A tie rod links the two steered wheels of a heavy vehicle's axle. Its middle is a turnbuckle that sets the toe; on either side a straight member leads out to a fork. Design that member.

Distances run from the fork's pin along the rod. The fork's two cheeks are flat plates with their inner faces 90 mm apart, and they are to be welded onto the member. A steering lever swings between them, so the member starts at 115 mm. At 493 mm it ends against a steel cap, 100 x 70 mm, into which the turnbuckle's threaded end is welded from both sides. That end is 42 mm thick and stands 15 mm out of the cap into the member.

If one wheel jams against a kerb near full lock, the rod carries 112 kN in push or pull. From pin to pin it is 1,456 mm long. It hangs low under the axle, among stones and water. 240 a year.

Rectangular hollow section, 90 x 60 x 8 in S355, would need only sawing to 378 mm, but it isn't a common stock size: the usual ranges go from 90 x 50 to 100 x 60. So the same box is welded from strips cut from 8 mm plate: 60 mm wide for top and bottom and 74 mm wide upright between them, with the four seams bevelled and ground flush. Its 90 mm height equals the gap of the fork, so the cheeks lie flat on its top and bottom and are spaced by the tube itself. The pull then runs along the middle of the rod and doesn't bend it.

The section has about 2,140 mm² of steel, so 112 kN gives 52 MPa. Buckling isn't near either: even over the full 1,456 mm between the pins, this section's Euler load is about 1.1 MN, more than the 0.76 MN at which it yields. The 8 mm wall is there for the welds of cheeks and cap, and for knocks from stones.

A solid bar of the same outline would weigh more than twice as much for no use. Round tube would need its ends flattened or slotted to take the cheeks. The cap overlaps the 90 x 60 end by 5 mm all round, which makes a ledge for its fillet weld.

Inside, the tube is 44 mm wide and clears the turnbuckle's 42 mm end by only 1 mm a side. A weld all round that end on the cap's inner face would keep the tube off the cap. So the cap's designer is asked to weld only the upper and the lower quarter of the round on that face, with 6 mm fillets, and to leave a quarter free at each side; the cap's other face is welded all round, with the same fillet. The two short welds reach 19 mm to each side of the middle, and the tube's walls begin at 22 mm. All these welds together have about 840 mm² of throat, so 112 kN gives 133 MPa.

The model, in CadQuery:

```python
"""Tie tube, a box welded from four strips. X runs along the rod from the tube's middle, which lies 304 mm from the fork's pin; Z is up."""

import math
import cadquery as cq

TRACK = 2212
FORK_GAP = 90
KINGPIN_Y = TRACK / 2 - 350
TIE_LEVER = 320
ACKERMANN = 5
TIE_EYE = (-TIE_LEVER * math.cos(math.radians(ACKERMANN)), -TIE_LEVER * math.sin(math.radians(ACKERMANN)))
TIE_Y = KINGPIN_Y + TIE_EYE[1]
TIE_TUBE = (60, FORK_GAP, 8)
TIE_THROAT = 115
TIE_CAP = (70, 100, 20)
TIE_CAP_Y = 215
TIE_TUBE_L = TIE_Y - TIE_THROAT - TIE_CAP_Y - TIE_CAP[2]


size = TIE_TUBE
length = TIE_TUBE_L

width, height, wall = size
result = (
    cq.Workplane("YZ", origin=(-length / 2, 0, 0))
    .rect(width, height)  # the seams are ground flush
    .rect(width - 2 * wall, height - 2 * wall)  # no room for a weld at the sides of the turnbuckle's end
    .extrude(length)
)
```
